This part closes a solvent bottle and carries six tubes and an air valve. It stands still while a threaded collar turns round it. 20,000 a year.

- Collar: inward lip, 38.8 mm bore, 2 mm thick, with a 42.5 mm bore below it. The part is pushed in from below and must stay captive
- Glass rim: flat, 30 mm bore, 44.7 mm outside. Clamping force about 190 N
- A silicone ring, 40 × 30.3 × 3 mm, is available as a spring. Solvent must not reach it
- Six 1/4-28 fittings with 9.6 mm heads. Each presses a flat 5.1 mm ferrule down, with the nut's tip 2.8 mm above the ferrule's flat end. Tubes to 3.2 mm pass straight into the bottle
- Central valve, 12.5 mm across: 1/4-28 stem with a 2.8 mm plain nose, ending 11.5 mm below the top face
- Methanol, acetonitrile, isopropanol; 121 °C autoclave

Solvent touches this part, so it is PTFE. PTFE can't be injection moulded, so it is turned from rod, then drilled and tapped.

The head ramps from 38.7 to 39.5 mm and snaps through the 38.8 mm lip. Below it a 38.4 mm neck, 2.3 mm long, gives 0.2 mm of play a side and 0.3 mm along the axis. The 42 mm flange takes the clamping force.

A flat PTFE face would spread 190 N too thinly. Instead a 0.5 mm lip carries a bead 37.5 mm across with a 0.5 mm land: 190/(π × 37.5 × 0.5) = 3.2 MPa. The silicone ring sits behind the lip in a 31 mm groove, outside the seal.

The six ports lie on a 24.5 mm circle. That clears the valve, and the 3.4 mm passages open inside the 30 mm bore. Their floors are 8.5 mm down, which lets the nuts in by 5.7 mm. All taps stop 1.4 mm short of the floor, and the valve port's floor at 11.5 mm stops the stem.

The part in CadQuery (millimetres):

```python
"""Insert. z = 0 is the ported face."""

from math import cos, radians, sin
import cadquery as cq

EDGE = 0.3
ROUND = 0.5
WALL = 2
UNF_D = 6.35
TAP_DRILL = 5.4
TAP_ROOM = 1.4
LIP_D = 38.8
HEAD_D, HEAD_TOP, HEAD_H, HEAD_RAMP, PORT_CIRCLE = 39.5, 38.7, 4.5, 3.5, 24.5
SIDE_PLAY, END_PLAY, FLANGE_D, FLANGE_T = 0.2, 0.3, 42, 3
GROOVE_D = 31
GASKET_D = 40
GASKET_T = 3
SEAL_T, BEAD_D, BEAD_LAND, BEAD_H = 0.5, 37.5, 0.5, 0.8  # the bead lies on the rim of a GL45 neck
PORT_DEPTH, VALVE_DEPTH, PORT_MOUTH, PASSAGE_D, PASSAGE_MOUTH = 8.5, 11.5, 6.8, 3.4, 3.6
NECK_D, FLANGE_Z = LIP_D - 2 * SIDE_PLAY, -(HEAD_H + WALL + END_PLAY)
GASKET_Z = FLANGE_Z - FLANGE_T
BODY_H = GASKET_T + SEAL_T - GASKET_Z
INSERT_H = BODY_H + BEAD_H
PORTS = [(PORT_CIRCLE / 2 * cos(radians(a)), PORT_CIRCLE / 2 * sin(radians(a))) for a in range(-90, 270, 60)]
AIR_D = 2.5

body = (
    cq.Workplane("XZ")
    .moveTo(0, 0)
    .lineTo(HEAD_TOP / 2 - ROUND, 0)
    .tangentArcPoint((ROUND, -ROUND))
    .lineTo(HEAD_D / 2, -HEAD_RAMP)  # the ramp snaps through the collar's lip
    .lineTo(HEAD_D / 2, -HEAD_H)
    .lineTo(NECK_D / 2, -HEAD_H)
    .lineTo(NECK_D / 2, FLANGE_Z)
    .lineTo(FLANGE_D / 2 - EDGE, FLANGE_Z)
    .lineTo(FLANGE_D / 2, FLANGE_Z - EDGE)
    .lineTo(FLANGE_D / 2, GASKET_Z)
    .lineTo(GROOVE_D / 2, GASKET_Z)
    # a thin lip holds the gasket in its groove and keeps the solvent from it
    .lineTo(GROOVE_D / 2, SEAL_T - BODY_H)
    .lineTo(GASKET_D / 2, SEAL_T - BODY_H)
    .lineTo(GASKET_D / 2, -BODY_H)
    # sealing bead
    .lineTo((BEAD_D + BEAD_LAND) / 2 + BEAD_H, -BODY_H)
    .lineTo((BEAD_D + BEAD_LAND) / 2, -INSERT_H)
    .lineTo((BEAD_D - BEAD_LAND) / 2, -INSERT_H)
    .lineTo((BEAD_D - BEAD_LAND) / 2 - BEAD_H, -BODY_H)
    .lineTo(0, -BODY_H)
    .close()
    .revolve(360, (0, 0, 0), (0, 1, 0))
)

# the valve's 1/4-28 port, whose floor stops the stem
body = (
    body.copyWorkplane(cq.Workplane("XY"))
    .pushPoints([(0, 0)])
    .cboreHole(AIR_D, TAP_DRILL, VALVE_DEPTH)
    .pushPoints([(0, 0)])
    .cskHole(UNF_D, PORT_MOUTH, 90, VALVE_DEPTH - TAP_ROOM)
)

# 1/4-28 flat-bottom ports; the tap stops short of the floor
result = (
    body.pushPoints(PORTS)
    .hole(TAP_DRILL, PORT_DEPTH)
    .pushPoints(PORTS)
    .cskHole(UNF_D, PORT_MOUTH, 90, PORT_DEPTH - TAP_ROOM)
    .copyWorkplane(cq.Workplane("XY", origin=(0, 0, -PORT_DEPTH)))
    .pushPoints(PORTS)
    .cskHole(PASSAGE_D, PASSAGE_MOUTH, 90)
)
```
